- Inside a combination padlock, it links one dial to the shackle: it blocks the shackle's lug at nine digits and passes it at the tenth.
- Datum: its axis and its foot, z = 0. Three are stacked at 6.6 mm pitch in an 8.05 mm bore, under a fixed seat with a 5.7 mm hole. A washer of 7 mm diameter carries the lowest.
- Shackle leg: 3 mm wire on the axis. Its lug is 1.1 mm wide, reaches radius 2.5, lies at z 3.65 to 4.85, and rises 3.3 mm to open.
- Dial: bore 8.0 mm, z -0.3 to 2.9, with ten notches 1.4 mm wide out to radius 5.0.
- To change the code the sleeve drops 2.3 mm. It must then be free of the dial and held by a case slot 1.7 mm wide, radius 5.2, on the side of the axis where the closed shackle's lug lies.
- The lug pulls up with 200 N, one digit (36°) off.
- Greased. 1,500,000 a year.

The lug needs a ledge to pull against and one gap to pass. The ledge is 1.4 mm thick at the top of the sleeve, and its gate is 1.7 mm wide, 0.3 mm clear of the lug on each side. One digit off, about 0.7 mm² of lug still bears on it: 286 MPa, against about 400 in compression for die-cast zinc.

Zinc casting suits the shape. The recess under the ledge is 5.7 mm across and opens with 2° of draft to the foot, so one core forms recess, ledge and gate. The wall round it is about 0.9 mm.

A single fin at the foot, 1.2 mm wide and 1.5 mm high, meshes with the dial. Dropped 2.3 mm, its top lies 0.5 mm below the dial. One fin means the case's slot takes it at one angle only. The fin is pointed at both ends, and foot and gate are chamfered, so each finds its way in.

The part in FreeCAD (millimetres):

```python
"""Sleeve. A fin at the foot, pointed both ways, and a ledge at the top; fin and gate lie toward -x"""

import FreeCAD as App
import Part
from FreeCAD import Vector
from math import radians, tan

FIT = 0.25
DRAFT = 1
POCKET_DRAFT = 2
LEAN = tan(radians(DRAFT))
DIAL_PITCH = 6.6
SLEEVE_D, RECESS_D, LEDGE_T, GATE_W, GATE_LEAD_IN = 7.8, 5.7, 1.4, 1.7, 0.15
FIN_R, FIN_W, FIN_H, FIN_LAND, LEAD_IN = 4.8, 1.2, 1.5, 0.5, 0.4
WIRE = 3

w, land = FIN_W / 2, LEAD_IN + FIN_LAND
side = [(w - LEAD_IN, 0), (w, LEAD_IN), (w - LEAN * FIN_LAND, land), (w - LEAD_IN, FIN_H)]
ledge = DIAL_PITCH - LEDGE_T


def bar(side):
    """Symmetric profile, given by its +y side, run from the axis toward -x"""
    points = [Vector(0, y, z) for y, z in side + [(-y, z) for y, z in reversed(side)]]
    return Part.Face(Part.makePolygon(points + points[:1])).extrude(Vector(-FIN_R, 0, 0))


def gate(width, top_width, height, recess):
    """Cut above the ledge, from the axis out to the recess wall"""
    return bar([(width / 2, ledge), (top_width / 2, ledge + height)]).common(recess)


foot_r = SLEEVE_D / 2
at_ledge = Vector(0, 0, ledge)
sleeve = Part.makeCone(foot_r - LEAD_IN, foot_r, LEAD_IN).fuse(
    Part.makeCone(
        foot_r,
        foot_r - LEAN * (DIAL_PITCH - LEAD_IN),
        DIAL_PITCH - LEAD_IN,
        Vector(0, 0, LEAD_IN),
    )
)
fin = bar(side)
pocket = Part.makeCone(RECESS_D / 2 + ledge * tan(radians(POCKET_DRAFT)), RECESS_D / 2, ledge)
wire_hole = Part.makeCylinder((WIRE + FIT) / 2, LEDGE_T, at_ledge)
recess = Part.makeCylinder(RECESS_D / 2, LEDGE_T, at_ledge)

# the gate's mouth leads the rising lug in
mouth_h = 2 * GATE_LEAD_IN
mouth_w = GATE_W + 2 * GATE_LEAD_IN
mouth_recess = Part.makeCone(RECESS_D / 2, RECESS_D / 2 - mouth_h, mouth_h, at_ledge)
mouth = gate(mouth_w, mouth_w - 2 * mouth_h, mouth_h, mouth_recess)

result = (
    sleeve.fuse(fin)
    .cut(pocket)
    .cut(gate(GATE_W, GATE_W, LEDGE_T, recess).fuse(wire_hole))
    .cut(mouth)
    .removeSplitter()
)
Part.show(result)
```
